The top of a freezer cabinet, 711 mm wide and 787.5 mm deep, closes over injected foam and carries the refrigeration unit with its 20 kg compressor, in rooms up to 32 °C. Positions are mm behind the front/mm right of centre: 4.2 mm tapping screws hold the unit at 150, 375, 600/−222, 122, a baffle at 112/−230, 0, 230, an electrical box at 765/182 and 473/252, a battery strap at 17, 91/60 and side panels at 93.75, 393.75, 693.75/±343.5; M8 hinge bolts pass at 14/260, 14/320 and 31/290, 30 mm sleeves at 370, 449, 545/−262, 370/250 and 665/−275, and a 10 mm heater lead at 30/180. Side walls with 47 mm front flanges lap its sides, and the door's magnetic gasket lands 28–40 mm below the top, above a plastic strip at 47 mm; 2,000 a year.

This is a shallow pan with 28 holes that also carries part of the door's seal. Laser cutting makes all the holes in one setting before folding. DC01 steel suits the magnetic gasket and spot welding, and 0.8 mm is enough because the foam bonds to the sheet and supports it.

The front flange hangs down 47 mm, to the plastic strip, so the whole gasket lies on steel. It is 711 − 2 × 47 = 617 mm wide and fits between the walls' flanges. The sides have 20 mm flanges for spot welds inside the walls. They stop 2.5 mm short of front and rear, which frees the corners for folding. The top sheet stops short with them beside the front and rear flanges. This leaves four open slots, 46 mm long and up to 2.5 mm wide, through which foam would escape, so each is covered with aluminium tape after powder coating. The front two are taped inside, onto the walls' flanges, before the liner goes in. The rear two have a 27 mm stretch with no flange behind it, so they are taped from outside, over the edge and onto the cabinet's back, once that is on and before foaming.

Tapping screws get 3.2 mm pilot holes and sleeves 30.6 mm holes. The hinge bolts pass through 9 mm holes: an M8 thread has a pitch of 1.25 mm and can't hold in 0.8 mm, so its thread must lie in a plate below. Powder coating comes after welding.

The model, in FreeCAD:

```python
"""Roof."""

import FreeCAD as App
import Part
from FreeCAD import Vector

SKIN = 0.8
LAP = 20  # flange for spot welds and screws
RELIEF = 2.5  # at the corners of folded boxes
LAP_HOLE = 12  # from a flange's heel to its screws
PILOT = 3.2
CLEAR_M8 = 9
WIDTH = 711
ROOM_W = 610
ROOM_D = 737
WALL = (WIDTH - ROOM_W) / 2
DEPTH = ROOM_D + WALL
RIM = 47  # the steel flange that the gasket seals on
FRAME_HEATER_EXIT = (-30, 180)
SLEEVE_D = 30


def grid(us, vs):
    return [(u, v) for u in us for v in vs]


def span(size, middle=0):
    return middle - size / 2, middle + size / 2


GAP = 12
DOOR_T = 42
PIVOT = (GAP + DOOR_T / 2, 326)
HINGE_BOLTS = [(-47, -6), (-47, -66), (-64, -36)]
FLANGE_Y = WIDTH / 2 - LAP_HOLE
PANEL_SCREWS = (-300, 0, 300)  # along the flanges, from the middle
TUBE_PITCH = 32


def serpentine(rows, each):
    return [((i - (rows - 1) / 2) * TUBE_PITCH, ((each - 1) / 2 - j) * TUBE_PITCH * (-1) ** i)
            for i in range(rows) for j in range(each)]


EVAP_TUBES = serpentine(4, 3)
EVAP_X = -497
UNIT_Y = -50
BAFFLE_X = -124
BAFFLE_SCREWS = grid([BAFFLE_X + LAP_HOLE], (-230, 0, 230))
BASE_W = 320
BASE_ROWS = span(BASE_W + 2 * LAP_HOLE, UNIT_Y)
BASE_SCREWS = grid((-600, -375, -150), BASE_ROWS)
PROBE_X = -665
RISER_Y = -262
OUTLET_X, INLET_X = EVAP_X + EVAP_TUBES[0][0], EVAP_X + EVAP_TUBES[-1][0]
ROOF_SLEEVES = [(OUTLET_X, RISER_Y), (INLET_X, RISER_Y), (-370, 250), (PROBE_X, -275), (-370, RISER_Y)]
BOX_AT = (-620, 240)
BOX_SCREWS = [(-145, -58), (147, 12)]
BATTERY_AT = (-54, 60)
STRAP_SCREWS = grid(span(50 + 2 * LAP_HOLE), [0])

XZ = App.Placement(Vector(0, 0, 0), App.Rotation(Vector(1, 0, 0), 90))
YZ = App.Placement(Vector(0, 0, 0), App.Rotation(Vector(1, 1, 1), 120))


def drill(shape, d, points, centre=(0, 0)):
    holes = [Part.makeCylinder(d / 2, 3 * SKIN, Vector(centre[0] + x, centre[1] + y, -SKIN))
             for x, y in points]
    return shape.cut(holes)


def fold(plane, corners, ends, t):
    """Folded sheet that lies to the left of the line through the corners."""
    near = [Vector(x, y, ends[0]) for x, y in corners]
    left = [Vector(0, 0, 1).cross(b - a).normalize() for a, b in zip(near, near[1:])]
    far = [p + (m + n) * (t / (1 + m.dot(n))) for p, m, n in zip(near, left[:1] + left, left + left[-1:])]
    length = Vector(0, 0, ends[1] - ends[0])
    sheet = Part.Face(Part.makePolygon(near + far[::-1] + near[:1])).extrude(length)
    for m, n, p, q in zip(left, left[1:], near[1:], far[1:]):
        inner, outer = (q, p) if m.cross(n).z > 0 else (p, q)
        for corner, radius in ((inner, t), (outer, 2 * t)):
            middle = corner + length * 0.5
            edges = [e for e in sheet.Edges if e.CenterOfMass.distanceToPoint(middle) < 1e-3]
            sheet = sheet.makeFillet(radius, edges)
    return sheet.transformed(plane.toMatrix())


def channel(plane, sides, height, ends, t):
    return fold(plane, [(sides[0], height), (sides[0], 0), (sides[1], 0), (sides[1], height)], ends, t)


def shell_pan():  # tape closes the slots beside its front and rear flanges before foaming
    pan = fold(XZ, [(-DEPTH, LAP), (-DEPTH, 0), (0, 0), (0, RIM)], span(WIDTH - 2 * RIM), SKIN)
    sides = channel(YZ, span(WIDTH - 2 * SKIN), LAP, span(DEPTH - 2 * RELIEF, -DEPTH / 2), SKIN)
    return drill(pan.fuse(sides).removeSplitter(), CLEAR_M8, HINGE_BOLTS, PIVOT)


def make_roof():
    roof = shell_pan()
    roof = drill(roof, SLEEVE_D + 0.6, ROOF_SLEEVES)
    roof = drill(roof, 10, [FRAME_HEATER_EXIT])
    for centre, screws in (((0, 0), BASE_SCREWS + BAFFLE_SCREWS), (BOX_AT, BOX_SCREWS), (BATTERY_AT, STRAP_SCREWS),
                           ((-DEPTH / 2, 0), grid(PANEL_SCREWS, span(2 * FLANGE_Y)))):
        roof = drill(roof, PILOT, screws, centre)
    return roof.mirror(Vector(0, 0, 0), Vector(0, 0, 1))


result = make_roof()
Part.show(result)
```
